Design the sealing edge of a turbine paddle that runs in dirty pool water at 100 rpm. It must let sand and twigs past without jamming.

The paddle's core is a flat acetal fan, 2.4 mm thick. Seen face-on, with the turbine's axis as origin and z along the paddle, its top edge has a radius of 49 and its flanks follow z = 16.3 + 1.075·|x|. Nine 2 mm holes go through it at (0, 47), (±9.5, 46), (±19, 42.9), (±15, 35.5) and (±10, 30.2).

The chamber's wall has a radius of 55.5. Side walls follow z = 7.5 + 1.075·|x|. The hub is a ball of radius 26. On the way back the paddle passes edge-on between two soft lips 6 mm apart. Pressure on its face reaches 0.11 bar. 400,000 a year.

Grit between a hard edge and the wall would stop the turbine, so the edge is soft: TPU, moulded round the finished core. TPU does not bond to acetal. The melt therefore runs through the nine holes and joins the two faces, which holds the rim by shape.

The rim is 8.6 mm wide. Of this, 3.6 mm laps over the core and covers the holes, and 5 mm stands free as the yielding edge. It ends at a radius of 54, which leaves 1.5 mm to the chamber's wall and 1 mm to the side walls. That is close enough to make the paddle pull, with room for sand.

Thickness is set by the return: 4.6 mm passes the 6 mm gap with 0.7 mm on each side and puts 1.1 mm of TPU on each face of the core. The outer edge tapers by 8° from the middle plane, where the tool parts. Near the hub the rim stops at a radius of 27.6.

The model, in CadQuery:

```python
"""Paddle rim."""

from math import atan2, cos, degrees, radians, sin, tan
import cadquery as cq

HUB_R = 26
PADDLE_R, PADDLE_ARC, PADDLE_CORNER, PADDLE_CORE, PADDLE_RIM, RIM_WIDTH, RIM_LAP = 54, 23, 9, 2.4, 4.6, 8.6, 3.6
RIM_KEY_D, RIM_KEYS = 2, [(0, 47), (9.5, 46), (19, 42.9), (15, 35.5), (10, 30.2)]  # the rim is moulded through these holes of the core


def polar(radius, angle, centre=(0, 0)):
    return (centre[0] + radius * cos(radians(angle)), centre[1] + radius * sin(radians(angle)))


def fan(grow=0.0, at=0.0):
    """A paddle's outline, seen from the front, standing along z, grown outward by grow; the hub's ball is still to be cut from it."""
    top = 90 - PADDLE_ARC
    tip = polar(PADDLE_CORNER * 1.45, -PADDLE_ARC, polar(PADDLE_R, top))
    side = degrees(atan2(tip[1] - 9, tip[0]))
    run = PADDLE_CORNER * tan(radians(top + 90 - side) / 2)
    centre = polar(-PADDLE_CORNER, top, polar(-run, -PADDLE_ARC, tip))
    radius = PADDLE_CORNER + grow
    a, b, c = (polar(radius, angle, centre) for angle in (side - 90, (side - 90 + top) / 2, top))
    d = polar(PADDLE_R + grow, top)
    return (
        cq.Workplane("XZ")
        .workplane(offset=at)
        .moveTo(0, 9 - grow / cos(radians(side)))
        .lineTo(*a)
        .threePointArc(b, c)
        .lineTo(*d)
        .threePointArc((0, PADDLE_R + grow), (-d[0], d[1]))
        .lineTo(-c[0], c[1])
        .threePointArc((-b[0], b[1]), (-a[0], a[1]))
        .close()
    )


def spindle(half, draft, grow=0.0):
    """The fan drafted away to both sides of its middle plane."""
    thin = grow - half * tan(radians(draft))
    sections = [fan(thin if side else grow, side * half).val() for side in (-1, 0, 1)]
    return cq.Workplane(obj=cq.Solid.makeLoft(sections, True))


keys = (
    cq.Workplane("XZ")
    .pushPoints(RIM_KEYS + [(-x, z) for x, z in RIM_KEYS[1:]])
    .circle(RIM_KEY_D / 2)
    .extrude(5, both=True)
)
core = fan(RIM_LAP - RIM_WIDTH).extrude(PADDLE_CORE / 2, both=True).cut(keys)
hub = cq.Workplane("XZ").circle(HUB_R + 1.6).extrude(5, both=True)

result = (
    spindle(PADDLE_RIM / 2, 8)
    .cut(spindle(PADDLE_RIM, -3, -RIM_WIDTH))
    .cut(hub)
    .cut(core)
)
```
